Inside each track loop of a robot is an electronics bay, and this part is its roof, from which about 0.5 kg of electronics hangs. Measure x from the robot's middle and y from the bay's. The lid rests on two walls at y ±65, with M4 threads in their edges at x 78 and 219; there, 22 mm wide slide rails running along y are clamped on top of it, and belt teeth pass 9.6 mm above the walls.

Below hang three warm motor drivers at x 48, 122 and 190, y 31, each with M3 threads 22 mm either side in y. A computer at x 61, y −31 has M3 threads 20 mm either side, and a circuit board centred at x 167, y −31 has holes at ±57 and ±25 mm and needs 6 mm of air above it. Four lids are needed a year.

Light electronics and a flat seat ask for no more than a sheet. I use 1.52 mm 5052 aluminium, cut by laser to 212.5 × 146 mm. It weighs about 126 g and spreads the drivers' heat.

The rails' four M4 screws pass through 4.5 mm holes and clamp the lid onto the walls, so it needs no screws of its own. Drivers and computer are held from above through 3.4 mm holes. Their button heads stand 1.7 mm high, well under the teeth.

The board can't be held that way. Two of its holes, at x 224, lie under the outer rail, which covers x 208 to 230, so a screw head there would lift the rail. All four board points get 4.2 mm holes for clinched standoffs, which end flush on top and, at 8 mm long, leave 6.5 mm of air.

The model, in FreeCAD:

```python
"""Bay lid."""

import FreeCAD as App
import Part
from FreeCAD import Vector

SHEET = 1.52
CLEAR = {2.5: 2.9, 3: 3.4, 4: 4.5, 5: 5.5, 6: 6.6}  # ISO 273


def grid(us, vs):
    return [(u, v) for u in us for v in vs]


def moved(spots, du, dv=0.0):
    return [(u + du, v + dv) for u, v in spots]


WHEEL_W = 22
WHEEL_X = (67, 208)
WALL_Y = (-114, 16)
WALL_HALF = (WALL_Y[1] - WALL_Y[0]) / 2
RAIL_X = [x + WHEEL_W / 2 for x in WHEEL_X]
DECK_X = (17.5, WHEEL_X[1] + WHEEL_W)
DRIVER_SCREWS = [(0, -22), (0, 22)]
DRIVER_X, DECK_ROW = (48, 122, 190), 31
BOARD_X = 167
STANDOFF_D = 4.2
BOARD_SCREWS = grid((-57, 57), (-25, 25))
COMPUTER_X = 61
COMPUTER_SCREWS = grid([0], (-20, 20))
LID_DRIVER_SCREWS = [spot for x in DRIVER_X for spot in moved(DRIVER_SCREWS, x, DECK_ROW)]
LID_COMPUTER_SCREWS = moved(COMPUTER_SCREWS, COMPUTER_X, -DECK_ROW)
LID_BOARD_SCREWS = moved(BOARD_SCREWS, BOARD_X, -DECK_ROW)


def bore(part, spots, d, depth):
    return part.cut([Part.makeCylinder(d / 2, depth, Vector(x, y, 0)) for x, y in spots])


def deck(clear_spots, standoff_spots=()):
    width = 2 * (WALL_HALF + 8)
    part = Part.makeBox(DECK_X[1] - DECK_X[0], width, SHEET, Vector(DECK_X[0], -width / 2, 0))
    part = part.makeFillet(3, [e for e in part.Edges if e.BoundBox.ZLength > SHEET / 2])
    part = bore(part, grid(RAIL_X, (-WALL_HALF, WALL_HALF)), CLEAR[4], SHEET)
    part = bore(part, clear_spots, CLEAR[3], SHEET)
    if standoff_spots:
        part = bore(part, standoff_spots, STANDOFF_D, SHEET)
    return part


def make_bay_lid():
    return deck(LID_DRIVER_SCREWS + LID_COMPUTER_SCREWS, LID_BOARD_SCREWS)


result = make_bay_lid()
Part.show(result)
```
